In a welding robot's wrist, this part takes the drive from a mitre gear down to a spur wheel that rolls the torch.

Levels are measured down the shaft's axis from the mitre gears' apex:
- Mitre gear: 8 mm bore, its hub ending at 23 mm, with an M3 set screw at 19.5 mm. The part must stay at least 12 mm from the apex.
- Two ball bearings, 8 × 19 × 6 mm: from 24 to 30 mm after a 1 mm shim, and from 68 to 74 mm.
- Spur wheel: module 1, 50 teeth, 20° pressure angle, from 78 to 86 mm, on a 36 mm centre distance.
- Room round the lower end: 30 mm diameter, ending at 87 mm.
- Torque: 0.48 N m rated, 1.44 N m peak, reversing.
- Speed: up to 5,700 rpm, in grease.
- It enters its bearings from below.

Yearly need: 500.

A centre distance of 36 mm at module 1 leaves 22 teeth for this end. Their tip diameter is 24 mm, which fits the 30 mm room. A separate pinion would have only the 4 mm between bearing and wheel for a hub and its screw, so I cut the teeth on the shaft itself.

Peak torque gives 1.44 / 0.011 = 131 N at the teeth. Torsion in the 8 mm journal is 16 × 1,440 / (π × 8³) = 14 MPa, so wear decides the material: 16MnCr5, case-hardened.

The teeth are 9 mm long and overlap the wheel by 0.5 mm at each end. Above them, an 11 mm shoulder bears on the lower bearing's inner ring only. One 8 mm diameter then runs to the top, through both bearings and the mitre gear, and is ground after hardening. A flat 0.5 mm deep takes the gear's set screw.

CAD program (CadQuery, mm):

```python
"""Pinion shaft."""

import math
import cadquery as cq

MODULE, TEETH, BACKLASH = 1, 22, 0.05
RADIUS = MODULE * TEETH / 2
TIP = RADIUS + MODULE
FLAT = 0.5
ROOF = -74
J6_GEAR_Z = (-86, -78)
MITRE_BACK = 23
SHAFT_D = 8
SHAFT_END = 13                  # the shaft ends this far from the apex of the mitre gears


def polar(radius, angle):
    return radius * math.cos(math.radians(angle)), radius * math.sin(math.radians(angle))


def involute(r, base):
    return math.sqrt(max((r / base) ** 2 - 1, 0)) - math.acos(min(base / r, 1))


def flank():
    """Radius and half angle of a 20 degree involute tooth, from root to tip."""
    base, root = RADIUS * math.cos(math.radians(20)), RADIUS - 1.25 * MODULE
    half = (math.pi * MODULE - 2 * BACKLASH) / (4 * RADIUS) + involute(RADIUS, base)
    radii = [root + (TIP + 0.1 - root) * k / 5 for k in range(6)]
    return [(r, math.degrees(half - involute(r, base))) for r in radii]


low, high = J6_GEAR_Z[0] - 0.5, J6_GEAR_Z[1] + 0.5

shaft = (
    cq.Workplane("XY", origin=(0, 0, low))
    .circle(TIP).extrude(high - low)
    .edges("%CIRCLE").chamfer(0.3)
    .faces(">Z").workplane(origin=(0, 0, high)).circle(5.5).extrude(ROOF - high)
    .faces(">Z").workplane(origin=(0, 0, ROOF)).circle(SHAFT_D / 2).extrude(-SHAFT_END - ROOF)
    .faces(">Z").edges().chamfer(0.5)
)

# Cuts the gaps of a spur gear about Z; a tooth stands on +X.
step = 360 / TEETH
right, left = [[polar(r, way * (step / 2 - half)) for r, half in flank()] for way in (-1, 1)]
gap = (
    cq.Workplane("XY", origin=(0, 0, low))
    .moveTo(*right[0])
    .spline(right[1:], includeCurrent=True)
    .lineTo(TIP + 1, 0)
    .lineTo(*left[-1])
    .spline(left[-2::-1], includeCurrent=True)
    .close()
    .extrude(high - low)
)
for k in range(TEETH):
    shaft = shaft.cut(gap.rotate((0, 0, 0), (0, 0, 1), step * (k + 0.5)))

# flat for the mitre gear
flat_low, flat_high = -MITRE_BACK + 0.5, -SHAFT_END + 1
flat = (
    cq.Workplane("XY", origin=(SHAFT_D / 2 - FLAT, 0, flat_low))
    .box(1 + FLAT, 10, flat_high - flat_low, centered=(False, True, False))
)

result = shaft.cut(flat)
```
